On a TIG torch, a thin guide brings filler wire to the arc. Your part ties the guide to the torch. The welder slackens it, swings the guide until the wire points at the electrode, and locks it with a hex key.

Datum is the torch's axis. The torch barrel is 28 mm across. The guide runs parallel to it, 33 mm away, in an insulating sleeve 14 mm across. From a collar on that sleeve, 28 mm are free toward the arc, and the last 6 mm must stay bare for insulation.

A careless knock is about 50 N at the wire's tip, 30 mm off the guide's axis, and the aim must hold. Heat and spatter are nearby, and the robot carries every gram at full reach. 300 a year.

Two parallel round things, each held by friction and freed separately: a bar with two slit bores does it. I mill it from 6061-T6, which is light, stands the heat and needs no tooling at this volume.

The bores are 28.04 and 14.04 mm, 33 mm apart, with 12 mm of solid metal between them. Each has its own 2 mm slit, opening away from the other, and its own M5 screw across it. So the guide can be re-aimed while the torch stays gripped.

Thickness is 22 mm: all the sleeve allows once 6 mm is left bare, and a long bore holds the guide parallel.

The knock twists the guide with 50 N × 30 mm = 1.5 N m. A screw drawn to 3 kN resists with about 3,000 × 0.15 × 14 mm = 6 N m. The screw heads are sunk into one side, and the outline follows the bores with about 6 mm of wall beside the torch and 9 mm beside the sleeve.

CAD program (CadQuery, mm):

```python
"""Guide clamp."""

import cadquery as cq

PLAY = 0.04  # added to the diameter of both bores
LEAD = 0.5  # lead-in chamfer
CLEAR = {3: 3.4, 4: 4.5, 5: 5.5, 6: 6.6, 8: 9, 10: 11, 12: 13.5, 16: 18}
SINK = {3: 6.2, 4: 8, 5: 9.5, 6: 11, 8: 14, 10: 17.5, 12: 20}  # counterbores for cap screws
STEM_D = 14
CLAMP_THICKNESS = 22
CLAMP_WALL = 6
SLIT = 2
TORCH_Z = 122
TORCH_D = 28
GUIDE_Z = 89
GUIDE_SLEEVE = 14


def facing_left(x):
    """The workplane at that x, halfway up the clamp, which looks along -X. Its own x is the piece's y."""
    return cq.Workplane(cq.Plane(origin=(x, 0, CLAMP_THICKNESS / 2), xDir=(0, 1, 0), normal=(-1, 0, 0)))


def torch_clamp(d, at):
    """A bar with two slit bores, for the torch and for a rod of diameter d at y = at.
    The torch's axis lies at y = 122, not on the origin. The face on z = 0 meets the sleeve's collar, and z points toward the arc."""
    top, low = screws = TORCH_Z + TORCH_D / 2 + 5, at - d / 2 - 6
    wide, narrow = TORCH_D / 2, STEM_D / 2
    side = [(wide, top + 1), (wide, TORCH_Z - wide), (narrow, low - 1)]
    clamp = (
        cq.Workplane("XY")
        .polyline(side[::-1] + [(-x, y) for x, y in side])
        .close()
        .offset2D(CLAMP_WALL, "arc")
        .extrude(CLAMP_THICKNESS)
    )

    # bores
    for bore, y in ((TORCH_D + PLAY, TORCH_Z), (d + PLAY, at)):
        clamp = (
            clamp.copyWorkplane(cq.Workplane("XY", origin=(0, y, CLAMP_THICKNESS)))
            .cskHole(bore, bore + 2 * LEAD, 90)
        )

    # clearances
    reach = TORCH_D / 2 + CLAMP_WALL
    for y, grip in zip(screws, (9, 7)):
        clamp = (
            clamp.copyWorkplane(facing_left(-reach))
            .pushPoints([(y, 0)])
            .cboreHole(CLEAR[5], SINK[5], reach - grip, depth=reach)
        )

    # threads
    clamp = (
        clamp.copyWorkplane(facing_left(0))
        .pushPoints([(y, 0) for y in screws])
        .hole(5, depth=reach + 1)
    )

    # slits
    for y, way in ((TORCH_Z, 1), (at, -1)):
        clamp = clamp.cut(
            cq.Workplane("XY")
            .center(0, y + way * TORCH_D / 2)
            .rect(SLIT, TORCH_D)
            .extrude(CLAMP_THICKNESS)
        )
    return clamp


result = torch_clamp(GUIDE_SLEEVE, GUIDE_Z)
```
